A domed cover closes the back of a robot's elbow housing, where leads loop round a motor. The joint must keep out coolant mist and chips.

- Datum: the motor's axis, which runs sideways, at the middle of the housing's width; seen from behind, x sideways, z up.
- Both parts are cast aluminium with milled faces. Their common outline is about 103 mm wide and 132 high, centred at x = 0, z = 31, with 15 mm corners.
- The rims are thin: 4 mm on the cover, about 5 on the housing.
- Four M4 screws at x = ±39, z = −18 and 82, in solid corners.
- Leads move close inside the rim, so little may stand inward.
- The cover is opened for every harness repair.
- Quantity: 100 a year, without special tooling.

With rims of only 4 and 5 mm there is no room for a groove and cord, so the seal is a flat frame of 1 mm NBR, which withstands coolant and oil.

The frame is 102.4 × 130.4 mm outside, just within the castings' outline, so it does not show or get caught. Its band is 6.7 mm wide. That is wider than either rim, so the joint stays covered if cover and housing sit slightly off each other, and only a few millimetres stand inward.

The screws lie inward of the band. At each one the frame grows a tab of 7 mm radius round a 4.5 mm hole. The tabs widen toward the rim, which keeps this limp frame in shape while the cover goes on.

It is laser cut from sheet, straight from the drawing.

The model, in CadQuery:

```python
"""Elbow gasket, drawn flat: x runs sideways, y is the brief's z, and the thickness lies along z."""

import math
import cadquery as cq

CLEAR = {2: 2.4, 2.5: 2.9, 3: 3.4, 4: 4.5, 5: 5.5, 6: 6.6, 8: 9, 10: 11, 12: 13.5, 16: 17.5}
GASKET_T = 1
CASING_EDGE = 17
ELBOW_COVER_ROWS = [(0, 52, -36, 98), (14, 50.5, -33, 89), (27, 47, -29, 75), (38, 42, -24, 59), (46, 34, -16, 43), (51, 23, -5, 29)]   # depth, half width, bottom, top
ELBOW_SCREWS = [(y, z) for y in (-39, 39) for z in (-18, 82)]


def polar(r, degrees, x=0, y=0):
    return x + r * math.cos(math.radians(degrees)), y + r * math.sin(math.radians(degrees))


def rounded(w, h, r, y=0, grow=0):
    """A sheet with rounded corners, centred on (0, y)."""
    return (
        cq.Workplane("XY", origin=(0, y, 0))
        .rect(w + 2 * grow, h + 2 * grow)
        .extrude(GASKET_T)
        .edges("|Z")
        .fillet(r + grow)
    )


def boss(w, h, corner, y, at, r):
    """A screw boss that is tied to the nearest wall."""
    # the wall runs at the corner radius around this inner rectangle
    core_x = max(corner - w / 2, min(w / 2 - corner, at[0]))
    core_y = max(y + corner - h / 2, min(y + h / 2 - corner, at[1]))
    angle = math.degrees(math.atan2(at[1] - core_y, at[0] - core_x))
    wall = polar(corner, angle, core_x, core_y)
    wall_r = r + 3
    spread = math.degrees(math.acos((r - wall_r) / math.dist(at, wall)))
    return (
        cq.Workplane("XY")
        .moveTo(*polar(r, angle + spread, *at))
        .threePointArc(polar(r, angle + 180, *at), polar(r, angle - spread, *at))
        .lineTo(*polar(wall_r, angle - spread, *wall))
        .threePointArc(polar(wall_r, angle, *wall), polar(wall_r, angle + spread, *wall))
        .close()
        .extrude(GASKET_T)
    )


def gasket(w, h, corner, y, width, screws, m, tab):
    outer = rounded(w, h, corner, y, -0.3)
    sheet = outer.cut(rounded(w, h, corner, y, -width))
    for at in screws:
        sheet = sheet.union(boss(w, h, corner, y, at, tab))
    holes = cq.Workplane("XY").pushPoints(screws).circle(CLEAR[m] / 2).extrude(GASKET_T)
    return sheet.intersect(outer).cut(holes)


_, half, bottom, top = ELBOW_COVER_ROWS[0]

result = gasket(2 * half - 1, top - bottom - 3, CASING_EDGE - 2, (top + bottom) / 2, 7, ELBOW_SCREWS, 4, 7)
```
